A 15.7 kg spool of welding wire turns on this spindle at the side of a robot, with a friction brake that stops it running on. Measure from the mounting face. Behind it, a bracket and a guard, 8.9 mm thick together, have three holes for M8 × 20 screws on a 74 mm circle. In front come, in order, a friction washer (20.2 mm bore, 92 mm outside, 1.5 mm thick), an insulating hub with a 20.2 mm bore 62 mm long, a 2 mm thrust washer, a spring of 23 mm inside diameter fitted at 22 mm, and an M10 lock nut with its washer, 14 mm high together. The hub's cap closes the space 123 mm out. The spool's middle lies 60.5 mm out. The spring pushes with 150 N and the drag is 2.5 N m. 2,000 a year are needed.

The spool puts 154 N on the axle, 48.5 mm from its root: 7.5 N m, or about 10 MPa in a 19.9 mm axle. Aluminium 6061-T6 leaves ample margin for jolts. It's turned from bar, and hard anodised where hub and friction washer rub.

One piece does three jobs. A flange of 94 × 12 mm backs the whole friction washer and has three M8 threads. The screws reach 11.1 mm into it and so stay below the rubbing face.

The axle carries hub and thrust washer, and runs on 12 mm into the spring to keep it central. It then steps down to an M10 stud. At a total length of 116.5 mm, the stud stands about 3 mm out of the lock nut and stays clear of the cap. Turning that nut sets the drag.

The part in CadQuery (millimetres):

```python
"""Spool spindle."""

import cadquery as cq

SPINDLE_FLANGE = (94, 12)
SPINDLE_CIRCLE = 74
SPINDLE_SCREW = 8
HUB_BEARING = 62
AXLE, BRAKE_DISC, BRAKE_WASHER, BRAKE_SPRING = 20, (20.2, 92, 1.5), (20.1, 28, 2), (2.5, 28, 4, 47, 22)  # the spring: wire, outside, coils, free and fitted length
HUB_Z = SPINDLE_FLANGE[1] + BRAKE_DISC[2]
SPRING_Z = HUB_Z + HUB_BEARING + BRAKE_WASHER[2]
AXLE_END, BRAKE_NUT_Z = SPRING_Z + 12, SPRING_Z + BRAKE_SPRING[4]
SPINDLE_LENGTH, SPINDLE_THREAD = BRAKE_NUT_Z + 17, 10

r, stud, (flange, thick) = AXLE / 2 - 0.05, SPINDLE_THREAD / 2, SPINDLE_FLANGE

section = [
    (0, 0),
    (flange / 2, 0),
    (flange / 2, thick),
    (r, thick),
    (r, AXLE_END - 1),
    (r - 1, AXLE_END),
    (stud, AXLE_END),
    (stud, SPINDLE_LENGTH - 1),
    (stud - 1, SPINDLE_LENGTH),
    (0, SPINDLE_LENGTH),
]

spindle = cq.Workplane("XZ").polyline(section).close().revolve(360, (0, 0, 0), (0, 1, 0))

# bracket screws
screws = (
    cq.Workplane("XY")
    .polarArray(SPINDLE_CIRCLE / 2, -45, 360, 3)
    .circle(SPINDLE_SCREW / 2)
    .extrude(thick)
)

result = spindle.cut(screws)
```
